An earthed metal body carries a 110 kV oil-filled bushing on a transformer's turret, between its upper and lower porcelains. Heights are from the turret flange's face (460 mm across, eight M16 on 420 mm, gasket recess 398 mm): the upper porcelain, 175 mm outside and 130 mm in bore, stands at +160 mm; the lower, 160 mm outside and 130 mm in bore, begins at −380 mm; each has a 134 × 150 mm seal squeezed to 3 mm; an M24 × 1.5 test tap at +90 mm must reach the 119 mm condenser inside; a current transformer with a 190 mm hole surrounds the body from −248 to −388 mm; and a filler of 365 mm outside and 161 mm bore hangs below the flange in the 368 mm turret, where trapped air must be let out. The porcelains press on it with 45 kN, in oil at up to 100 °C and outdoor weather, and 180 are needed a year.

Flange, neck and sleeve are one A356 sand casting, so no joint inside the body can leak oil. At 180 a year a pattern is enough. The seats are machined afterwards, and so is the sleeve's outside, which has only 0.5 mm of room all round in the filler.

The 160 mm sleeve reaches down 380 mm, so the current transformer surrounds earthed metal for all but its last 8 mm, with 15 mm of room all round.

Each end has a 150 mm recess, 3 mm deep, for its seal. The porcelain bears on the metal outside it, which limits the squeeze. The lower rim is the narrowest section: 45 000 / (π × (80² − 75²)) = 18 MPa. At the top the neck widens to 187 mm to carry the 175 mm porcelain.

The 20 mm flange has eight 18 mm holes. An M12 hole 180 mm from the axis opens over the gap round the filler, where air would stay.

A 40 mm spot face on the neck gives the test tap a flat seat.

CAD program (OpenSCAD, mm):

```openscad
// HV flange.

$fn = 192;

GASKET_GAP = 3;
TURRET_D = 460;
TURRET_CIRCLE = 420;
TURRET_BOLTS = 8;
TURRET_START = 22.5;
CLEARANCE = 18;  // M16
HV_NECK = 160;
HV_SLEEVE = 380;
HV_TRUNK = 175;
PORCELAIN_T = 22.5;
BUSHING_FLANGE_T = 20;
PLUG_M = 12;  // screw that vents the turret
BLEED_AT = [0, 180];
TEST_TAP_THREAD = 24;
SPOT_FACE_D = 40;
SPOT_FACE_DEPTH = 3.5;
PORCELAIN_SEAL_W = 8;
TEST_TAP_DROP = 70;

inside = HV_TRUNK / 2 - PORCELAIN_T;
sleeve = HV_TRUNK / 2 - 7.5;
neck = HV_TRUNK / 2;
neck_fillet = 12;
eps = 0.01;

// Round a porcelain's bore; outside it the ground end bears on the metal.
function seal_recess(inside) = inside + 2 * PORCELAIN_SEAL_W + 4;

trunk_recess = seal_recess(2 * inside);

module body() {
    rotate_extrude()
        polygon(concat(
            [
                [inside, -HV_SLEEVE],
                [sleeve, -HV_SLEEVE],
                [sleeve, 0],
                [TURRET_D / 2, 0],
                [TURRET_D / 2, BUSHING_FLANGE_T]
            ],
            [
                for (i = [0 : 16])
                    let (a = 270 - 90 * i / 16)
                    [neck - 5 + neck_fillet * (1 + cos(a)),
                     BUSHING_FLANGE_T + neck_fillet * (1 + sin(a))]
            ],
            [
                [neck - 5, HV_NECK - 45],
                [neck + 6, HV_NECK - 20],
                [neck + 6, HV_NECK],
                [inside, HV_NECK]
            ]
        ));
}

module flange_hole(d) {
    translate([0, 0, -eps])
        cylinder(d = d, h = BUSHING_FLANGE_T + 2 * eps);
}

module test_tap() {
    translate([0, 0, HV_NECK - TEST_TAP_DROP]) {
        rotate([90, 0, 0])
            cylinder(d = TEST_TAP_THREAD, h = neck);
        translate([0, 5 - neck + SPOT_FACE_DEPTH, 0])
            rotate([90, 0, 0])
                cylinder(d = SPOT_FACE_D, h = 5 + SPOT_FACE_DEPTH);
    }
}

difference() {
    body();

    translate([0, 0, -HV_SLEEVE - eps])
        cylinder(d = trunk_recess, h = GASKET_GAP + eps);
    translate([0, 0, HV_NECK - GASKET_GAP])
        cylinder(d = trunk_recess, h = GASKET_GAP + eps);

    test_tap();

    for (k = [0 : TURRET_BOLTS - 1])
        rotate([0, 0, TURRET_START + 360 * k / TURRET_BOLTS])
            translate([TURRET_CIRCLE / 2, 0, 0])
                flange_hole(CLEARANCE);

    translate(BLEED_AT)
        flange_hole(PLUG_M);
}
```
